This piece carries a servo motor on its machine and holds the front bearing. Measure rearward from the mounting face.

- Machine: 95 mm spigot, 3 mm high; four 9 mm holes on a 115 mm circle at 45°, with bolt heads behind the flange.
- Shaft seal 35 x 7 mm, from 3 to 10 mm, on a 24 mm sleeve.
- Bearing 47 x 14 mm, from 12 to 26 mm. A threaded ring behind it, 64 mm across, has its flange at 28 mm. Four M4 x 30 screws from the front, on a 54 mm circle at 0° and every 90°, draw it against the bearing. Under each head lies a sealing ring, 8 mm across and 1 mm thick.
- Housing: joint at 43 mm, 116 mm square with 20 mm corners, bore 106 H6, entry 7 mm, sealed.
- Four M5 tie rods on a 130 mm circle at 45° end at 31 mm and take nuts.

The bearing pushes sideways with 785 N, and the motor's torque peaks at 32 Nm. Splashes, up to 120 °C. 6,000 a year.

Bolt heads behind the flange and nuts in front of the joint both need room for a wrench. So a narrower neck links an 8 mm flange to a 5 mm plate. Such a waist can't leave a two-part die, but at 6,000 a year a die with four slides pays. I cast it in A380.

The neck is hollow with walls of about 5 mm, and four gussets run up to the plate's edge. A 4 mm web carries the bearing hub, stiffened by eight ribs in the front recess and four behind.

Seal seat, abutment and bearing seat are turned after casting. The hub's face stops at 27.8 mm, 0.2 mm short of the ring's flange, so the screws clamp the bearing and not the casting. The spigot behind has a groove 1.2 mm deep for a 1.5 mm O-ring.

The part in FreeCAD (millimetres):

```python
"""Front shield."""

import math

import FreeCAD as App
import Part
from FreeCAD import Vector

BODY, BODY_R = 116, 20
HOUSING_Z = 43
TIE_PCD = 130
TIE_D = 5
JOURNAL = 0.01  # the H6 seat clears the bearing by this much
REGISTER_PLAY = 0.01  # the rear spigot locates in the housing by H6/h6
STOCK = 0.5  # left on die castings for machining
LEAD_IN = 0.5
DRAFT, CAST_FILLET = 1.5, 0.8
CLEARANCE = {3: 3.4, 4: 4.5, 5: 5.5}
GROOVE_W = 2
GROOVE_DEPTH = 1.2
REGISTER_D, REGISTER_L, REGISTER_BORE, REGISTER_GROOVE = 106, 7, 99, 2.5  # rear spigot, which enters the housing
FLANGE, FLANGE_D, FLANGE_T = 102, 136, 8
SPIGOT_D, SPIGOT_H, MOUNT_PCD, MOUNT_D = 95, 3, 115, 9
RECESS_D, RECESS_Z, RECESS_DRAFT, WEB_T = 89, 5, 4, 4
NOSE_D, NOSE_Z, NOSE_BORE = 40, 0.5, 26
RIBS, RIB_W = 8, 3
CAP_PCD, BOSS_D, BOSS_Z, HEAD_POCKET_D, HEAD_SEAT_Z = 54, 13, 3, 8.5, 7
NECK_FRONT, NECK_REAR, NECK_FILLET, NECK_BLEND = 94.5, 97, 5, 1.5  # across the four slanted faces
PLATE_Z, NUT_SEAT_R = 38, 58
GUSSET_W, GUSSET_Z = 4.5, 12
ROOM, ROOM_SLANT = 93, 87  # inside of the neck
HUB_D, HUB_BOSS_D, HUB_END_Z, HUB_RIB_Z = 55, 9, 27.8, 22
FRONT_BEARING, FRONT_BEARING_Z = (20, 47, 14, 28.6), 12  # 6204-2RS
ABUTMENT_D = 41
SEAL_D, SEAL_W, SEAL_Z = 35, 7, 3  # DIN 3760 A 24 x 35 x 7

ORIGIN, Z_AXIS = Vector(0, 0, 0), Vector(0, 0, 1)


def slope(angle):
    return math.tan(math.radians(angle))


def polar(radius, angle):
    return radius * math.cos(math.radians(angle)), radius * math.sin(math.radians(angle))


def circle_of(diameter, count, start=0):
    return [polar(diameter / 2, start + 360 * k / count) for k in range(count)]


TIES = circle_of(TIE_PCD, 4, 45)
CAP_SCREWS = circle_of(CAP_PCD, 4)


def outline(points):
    """A closed wire through the points."""
    return Part.makePolygon(points + points[:1])


def turned(*points):
    """A closed outline of (radius, z) points, revolved about Z."""
    face = Part.Face(outline([Vector(r, 0, z) for r, z in points]))
    return face.revolve(ORIGIN, Z_AXIS, 360)


def around(shape, count, start=0):
    return [shape.rotated(ORIGIN, Z_AXIS, start + 360 * k / count) for k in range(count)]


def holes(points, diameter, z, depth):
    return [Part.makeCylinder(diameter / 2, depth, Vector(x, y, z)) for x, y in points]


def drafted_disc(diameter, z, amount, taper, at=(0, 0)):
    """A cone that starts with the diameter at z and narrows up or down."""
    foot = diameter / 2
    tip = foot - abs(amount) * slope(taper)
    if amount < 0:
        return Part.makeCone(tip, foot, -amount, Vector(at[0], at[1], z + amount))
    return Part.makeCone(foot, tip, amount, Vector(at[0], at[1], z))


def rectangle(x, length, width, z):
    a, b = length / 2, width / 2
    return outline([Vector(x - a, -b, z), Vector(x + a, -b, z), Vector(x + a, b, z), Vector(x - a, b, z)])


def drafted_block(x, length, width, z, amount, taper):
    """A block centred at x that starts at z and narrows up or down."""
    inset = 2 * abs(amount) * slope(taper)
    return Part.makeLoft([rectangle(x, length, width, z), rectangle(x, length - inset, width - inset, z + amount)], True, True)


def octagon(across, slant, z):
    a = across / 2
    b = slant / math.sqrt(2) - a
    corners = [(a, b), (b, a), (-b, a), (-a, b), (-a, -b), (-b, -a), (b, -a), (a, -b)]
    return outline([Vector(x, y, z) for x, y in corners])


def register_section(z):
    """A shield's finished spigot with its O-ring groove, from the joint face at z."""
    r, root = (REGISTER_D - REGISTER_PLAY) / 2, REGISTER_D / 2 - GROOVE_DEPTH
    steps = [(r, 0), (r, REGISTER_GROOVE), (root, REGISTER_GROOVE), (root, REGISTER_GROOVE + GROOVE_W), (r, REGISTER_GROOVE + GROOVE_W),
             (r, REGISTER_L - LEAD_IN), (r - LEAD_IN, REGISTER_L)]
    return [(radius, z + depth) for radius, depth in steps]


def neck_section(turn, front, rear, fillet_r, blend=0):
    """The neck between two opposite faces, filleted into the plate and, with a blend, into the flange."""
    z0, z1 = FLANGE_T + 1, PLATE_Z + 0.1
    start = [(BODY, z0 - 2), (BODY, z0 - 1.2), (front / 2 + 8, z0 - 1.2), (front / 2, z0)] if blend else [(front / 2, z0 - 2)]
    side = start + [(rear / 2, z1 - 1), (rear / 2 + 7, z1), (BODY, z1), (BODY, z1 + 2)]
    points = side + [(-x, z) for x, z in reversed(side)]
    section = Part.Face(outline([Vector(x, -BODY, z) for x, z in points])).extrude(Vector(0, 2 * BODY, 0))

    def long_edges(x, z):
        return [e for e in section.Edges
                if abs(abs(e.CenterOfMass.x) - x) < 0.01 and abs(e.CenterOfMass.z - z) < 0.01 and abs(e.CenterOfMass.y) < 0.01]

    section = section.makeFillet(fillet_r, long_edges(rear / 2, z1 - 1))
    if blend:
        section = section.makeFillet(blend, long_edges(front / 2, z0))
    return section.rotated(ORIGIN, Z_AXIS, turn)


def floor_edges(shape, z):
    """The edges of the floors that lie at z."""
    floors = [f for f in shape.Faces
              if isinstance(f.Surface, Part.Plane) and abs(f.Surface.Axis.z) > 0.9999 and abs(f.CenterOfMass.z - z) < 0.01]
    return [e for f in floors for e in f.Edges]


far, web_end, joint = BODY, RECESS_Z + WEB_T, HOUSING_Z + STOCK

flange = turned((0, 0), (FLANGE_D / 2, 0), (FLANGE_D / 2, FLANGE_T), (0, FLANGE_T + FLANGE_D / 2 * slope(DRAFT)))
flange = flange.common(Part.makeBox(FLANGE, FLANGE, 2 * far, Vector(-FLANGE / 2, -FLANGE / 2, -far)))

plate = turned((0, PLATE_Z - NUT_SEAT_R * slope(DRAFT)), (NUT_SEAT_R, PLATE_Z), (far, PLATE_Z), (far, HOUSING_Z), (0, HOUSING_Z))
block = Part.makeBox(BODY, BODY, far, Vector(-BODY / 2, -BODY / 2, 0))
block = block.makeFillet(BODY_R, [e for e in block.Edges if abs(e.CenterOfMass.z - far / 2) < 0.01])
plate = plate.common(block)

neck = Part.Face(octagon(BODY - 2, FLANGE_D - 2, FLANGE_T - 0.5)).extrude(Vector(0, 0, PLATE_Z - FLANGE_T + 2))
for turn in (0, 90):
    neck = neck.common(neck_section(turn, FLANGE, FLANGE, NECK_BLEND))
for turn in (45, -45):
    neck = neck.common(neck_section(turn, NECK_FRONT, NECK_REAR, NECK_FILLET, NECK_BLEND))

shield = flange.fuse([neck, plate]).removeSplitter()

# Four gussets from the neck up to the plate's edge
gusset = Part.Face(outline([Vector(x, -GUSSET_W / 2, z) for x, z in (
    (-FLANGE / 2, GUSSET_Z), (FLANGE / 2, GUSSET_Z), (BODY / 2, PLATE_Z), (-BODY / 2, PLATE_Z))])).extrude(Vector(0, GUSSET_W, 0))
shield = shield.fuse([gusset, gusset.rotated(ORIGIN, Z_AXIS, 90)]).removeSplitter()

# Centring spigot in front, register behind
spigot = turned((0, -SPIGOT_H), (SPIGOT_D / 2 - LEAD_IN, -SPIGOT_H), (SPIGOT_D / 2, LEAD_IN - SPIGOT_H), (SPIGOT_D / 2, 0), (0, 0))
register = turned((0, HOUSING_Z), *register_section(HOUSING_Z), (0, HOUSING_Z + REGISTER_L))
shield = shield.fuse([spigot, register]).removeSplitter()

# Recess with its hub, ribs and screw bosses
shield = shield.cut(drafted_disc(RECESS_D, -SPIGOT_H - STOCK, RECESS_Z + SPIGOT_H + STOCK, RECESS_DRAFT))
rib_h = RECESS_Z - NOSE_Z
foot = 2 * rib_h * slope(RECESS_DRAFT)
nose = drafted_disc(NOSE_D + foot, RECESS_Z, -rib_h, RECESS_DRAFT)
rib = drafted_block((RECESS_D + NOSE_D) / 4, (RECESS_D - NOSE_D) / 2 + 2, RIB_W + foot, RECESS_Z, -rib_h, RECESS_DRAFT)
bosses = [drafted_disc(BOSS_D, RECESS_Z, BOSS_Z - RECESS_Z, RECESS_DRAFT, at) for at in CAP_SCREWS]
bridge = drafted_block(NOSE_D / 2 + 1, 4, 2 * RIB_W, RECESS_Z, BOSS_Z - RECESS_Z, RECESS_DRAFT)
shield = shield.fuse([nose] + around(rib, RIBS, 180 / RIBS)).removeSplitter()
shield = shield.fuse(bosses + around(bridge, 4)).removeSplitter()
shield = shield.makeFillet(CAST_FILLET, floor_edges(shield, RECESS_Z))

# Hollow of the neck, with the bearing hub and its ribs
inset = 2 * (joint - web_end) * slope(DRAFT)
room = Part.makeLoft([octagon(ROOM, ROOM_SLANT, joint), octagon(ROOM - inset, ROOM_SLANT - inset, web_end)], True, True)
shield = shield.cut(room)
shield = shield.cut(turned((0, joint), (REGISTER_BORE / 2, joint), (REGISTER_BORE / 2 + 0.4, joint + REGISTER_L), (0, joint + REGISTER_L)))
hub_h = HUB_END_Z + STOCK - web_end
foot = 2 * hub_h * slope(DRAFT)
hub = drafted_disc(HUB_D + foot, web_end, hub_h, DRAFT)
hub_bosses = [drafted_disc(HUB_BOSS_D + foot, web_end, hub_h, DRAFT, at) for at in CAP_SCREWS]
rib_foot = (RIB_W + 0.6) / 2
rib_top = rib_foot - (HUB_RIB_Z - web_end) * slope(DRAFT)
hub_rib = Part.Face(outline([Vector(CAP_PCD / 2 - 1, y, z) for y, z in (
    (-rib_foot, web_end), (rib_foot, web_end), (rib_top, HUB_RIB_Z), (-rib_top, HUB_RIB_Z))])).extrude(Vector((ROOM - CAP_PCD) / 2 + 2, 0, 0))
shield = shield.fuse([hub] + hub_bosses).removeSplitter()
shield = shield.fuse(around(hub_rib, 4)).removeSplitter()
shield = shield.makeFillet(CAST_FILLET, floor_edges(shield, web_end))

FRONT_BORE = [  # bearing seat, abutment, seal seat and shaft passage, from the inside out
    ((FRONT_BEARING[1] + JOURNAL) / 2 + LEAD_IN, HUB_END_Z), ((FRONT_BEARING[1] + JOURNAL) / 2, HUB_END_Z - LEAD_IN),
    ((FRONT_BEARING[1] + JOURNAL) / 2, FRONT_BEARING_Z), (ABUTMENT_D / 2, FRONT_BEARING_Z), (ABUTMENT_D / 2, SEAL_Z + SEAL_W + LEAD_IN),
    (SEAL_D / 2 + LEAD_IN, SEAL_Z + SEAL_W + LEAD_IN), (SEAL_D / 2, SEAL_Z + SEAL_W), (SEAL_D / 2, SEAL_Z), (NOSE_BORE / 2, SEAL_Z), (NOSE_BORE / 2, 0)]

# Hub face and bores
hub_r = (CAP_PCD + HUB_BOSS_D) / 2 + 1
shield = shield.cut(turned((0, HUB_END_Z + 1), (hub_r, HUB_END_Z + 1), (hub_r, HUB_END_Z), *FRONT_BORE, (0, 0)))
shield = shield.cut(holes(circle_of(MOUNT_PCD, 4, 45), MOUNT_D, 0, FLANGE_T + 2))
shield = shield.cut(holes(TIES, CLEARANCE[TIE_D], PLATE_Z - 1, HOUSING_Z - PLATE_Z + 1))
shield = shield.cut(holes(CAP_SCREWS, CLEARANCE[4], 0, HUB_END_Z))
shield = shield.cut(holes(CAP_SCREWS, HEAD_POCKET_D, 0, HEAD_SEAT_Z))

result = shield.removeSplitter()
Part.show(result)
```
